Needed 1,800 times a year, this is the turning shell of a drone's rotor motor: it carries the magnets round the stator and passes up to 5.5 N m from them to the propeller, and up to 154 N of lift from the propeller to the shaft, at up to 4,600 rpm. From the motor's mounting face, the magnet ring, 89 mm outside and 105 g, spans 8 to 30 mm, and the ground 12.04 mm shaft has a 16 mm head that rests on the bell at 40 mm, where a 38 mm propeller hub is also held by two M4 screws 24 mm apart, 9.5 mm deep. Inside, windings reach up to 32.5 mm between radii 29.5 and 39.5, the fixed core reaches 30 mm within radius 18, and a bearing spring pushes up at 30 mm beside the shaft; cooling air must get out at the top.

Runout here shakes the whole arm, so the skirt and the shaft's bore are turned in one chucking, from a 6061-T6 slug.

The skirt is 92 mm outside with a wall of 1.5 mm. At 4,600 rpm the magnet ring loads it with 0.105 × 0.044 × 482² / 2π = 170 N of hoop force, about 5 MPa over 33 mm², so it needs no more. A shoulder at 30 mm sets the magnets' height.

The roof is 3 mm thick and clears the windings by 2.5 mm. Ten slots of 17 × 10 mm let the air out. In the middle, a boss 34 mm across reaches down to 31.5 mm and gives the two M4 threads 8.5 mm; a narrower nose goes on to 30 mm and meets the spring. The 12 mm bore is tight on the shaft, and lift pulls the bell up against the shaft's head, not out of the press fit.

The part in CadQuery (millimetres):

```python
"""Motor bell."""

import cadquery as cq

LEAD_IN = 0.5
MOTOR_D, BELL_LOW, BELL_TOP, BELL_BOSS = 92, 8, 38, 40
BASE_H = 30
MAGNET_D = 89
SHAFT_D = 12
HUB_SCREW_X = 12
HUB_D = 38


r, bore, roof = MOTOR_D / 2, SHAFT_D / 2, BELL_TOP - 3
bell = (
    cq.Workplane("XZ")
    .polyline([
        (bore, BASE_H), (8, BASE_H), (8, 31.5), (17, 31.5), (17, roof), (MAGNET_D / 2 - 1.5, roof),
        (MAGNET_D / 2 - 1.5, BASE_H), (MAGNET_D / 2, BASE_H), (MAGNET_D / 2, BELL_LOW + LEAD_IN),
        (MAGNET_D / 2 + LEAD_IN, BELL_LOW), (r, BELL_LOW), (r, BELL_TOP - 2.5), (r - 2.5, BELL_TOP),
        (HUB_D / 2 + 2, BELL_TOP), (HUB_D / 2, BELL_BOSS), (bore + LEAD_IN, BELL_BOSS), (bore, BELL_BOSS - LEAD_IN),
    ])
    .close()
    .revolve(360, (0, 0, 0), (0, 1, 0))
)

slots = (
    cq.Workplane("XY")
    .workplane(offset=roof)
    .polarArray(32, 0, 360, 10)
    .slot2D(17, 10)
    .extrude(3)
)
screw_holes = (
    cq.Workplane("XY")
    .workplane(offset=BELL_BOSS)
    .pushPoints([(-HUB_SCREW_X, 0), (HUB_SCREW_X, 0)])
    .circle(4 / 2)
    .extrude(-10)
)

result = bell.cut(slots).cut(screw_holes)
```
